Two of these hold each 14 × 51 fuse and carry its 50 A. The fuse's caps are 14.3 mm in diameter and 13.5 mm long. The clips' fixing screws stand 17.5 mm to each side of the fuse's middle. The fuse must also be kept endways, between stops 52 to 53.5 mm apart.

Each clip is bolted to a flat copper foot 10 mm wide by one M3 screw. The screw's head is 2.4 mm high, on a conical washer 7 mm across and 0.6 mm thick. Plastic barriers stand 18 mm apart and reach 19 mm from the foot; the fuse should stay within them. People press fuses in and pull them out by hand, and the caps run hot. 120,000 a year.

The clip is a U of 0.8 mm strip that wraps the cap to 10° past its widest line, so the fuse snaps in and stays. It is formed 0.3 mm a side tighter than the cap.

The fuse's axis lies 11.5 mm above the foot. Strip, washer and screw head take 3.8 mm, and the cap's underside is at 4.35 mm, so they clear. The fuse's top reaches 18.7 mm, inside the barriers.

At 11 mm wide, the clip lies wholly on the cap of a centred fuse; at the end of its play, 0.75 mm overhangs. Its two legs give 17.6 mm², or 2.8 A/mm². A 5 mm tongue from the same strip turns up as the end stop, 8.75 mm from the screw, which sets the stops 52.5 mm apart.

Each leg spreads about 0.6 mm as the cap enters, at some 470 MPa. Beryllium copper stays elastic there and keeps its force when hot. The clip is formed from mill-hardened strip, then silvered.

The part in FreeCAD (millimetres):

```python
"""Fuse clip."""

from math import atan2, degrees, sqrt

import FreeCAD as App
import Part
from FreeCAD import Vector

FUSE_D = 14.3
FUSE_STOPS = 52.5
CLIP_OFF = 17.5
CLIP_W, CLIP_H, STOP_W, STOP_R = 11, 11.5, 5, 2.5
SMALL_CLEAR = 3.4


def tangent(start, end, step):
    """Heading and length of the straight between two bends with these centres, whose radii differ by step."""
    dx, dz = end[0] - start[0], end[1] - start[1]
    length = sqrt(dx**2 + dz**2 - step**2)
    return degrees(atan2(dz, dx) - atan2(step, length)), length


def clasp(t, width, web, root, radius, height, wrap=10, flare=30):
    """A U of strip that wraps a round cap at this height."""
    angle, length = tangent((web / 2, t + root), (0, height), radius - root)
    return dict(t=t, width=width, web=web, bends=[(angle, root, length), (90 + wrap - angle, radius, 0.9), (-wrap - flare, root, 1.4)])


GRIP = 0.3
CONTACT_T = 0.8
FUSE_CLIP = clasp(CONTACT_T, CLIP_W, web=7, root=1.6, radius=FUSE_D / 2 - GRIP, height=CLIP_H)


def pitch(angle):
    """Rotation that lifts +x towards +z."""
    return App.Rotation(Vector(0, 1, 0), -angle)


def make_strip(t, width, first, bends):
    """Bent strip that starts along +x on z = 0; each bend has an angle, an inner radius and the straight after it."""
    ends = [Vector(0, 0, 0), Vector(0, 0, t)]
    start_edge = Part.LineSegment(*ends).toShape()
    lower, upper = [], []
    heading = 0
    for angle, radius, length in [(0, 0, first)] + bends:
        if angle:
            across = (ends[1] - ends[0]) * (radius / t)
            centre = ends[1] + across if angle > 0 else ends[0] - across
            middles = [centre + pitch(angle / 2).multVec(p - centre) for p in ends]
            turned = [centre + pitch(angle).multVec(p - centre) for p in ends]
            lower.append(Part.Arc(ends[0], middles[0], turned[0]).toShape())
            upper.append(Part.Arc(ends[1], middles[1], turned[1]).toShape())
            ends = turned
            heading += angle
        run = pitch(heading).multVec(Vector(length, 0, 0))
        lower.append(Part.LineSegment(ends[0], ends[0] + run).toShape())
        upper.append(Part.LineSegment(ends[1], ends[1] + run).toShape())
        ends = [p + run for p in ends]
    end_edge = Part.LineSegment(*ends).toShape()
    profile = Part.Face(Part.Wire(lower + [end_edge] + upper[::-1] + [start_edge]))
    return profile.translated(Vector(0, -width / 2, 0)).extrude(Vector(0, width, 0))


def make_contact(t, width, web, bends, hole):
    # A U of bent strip that stands on its web
    half = make_strip(t, width, web / 2, bends)
    contact = half.fuse(half.mirror(Vector(0, 0, 0), Vector(1, 0, 0))).removeSplitter()
    return contact.cut(Part.makeCylinder(hole / 2, t))


# Holder 14 x 51, with an end stop towards +y
stop = FUSE_STOPS / 2 - CLIP_OFF + CONTACT_T / 2
clip = make_contact(**FUSE_CLIP, hole=SMALL_CLEAR)
end_stop = make_strip(
    CONTACT_T,
    STOP_W,
    stop - CLIP_W / 2 - STOP_R - CONTACT_T / 2,
    [(90, STOP_R, CLIP_H + 1 - STOP_R - CONTACT_T)],
)
end_stop.rotate(Vector(0, 0, 0), Vector(0, 0, 1), 90)
end_stop.translate(Vector(0, CLIP_W / 2, 0))

result = clip.fuse(end_stop).removeSplitter()
Part.show(result)
```
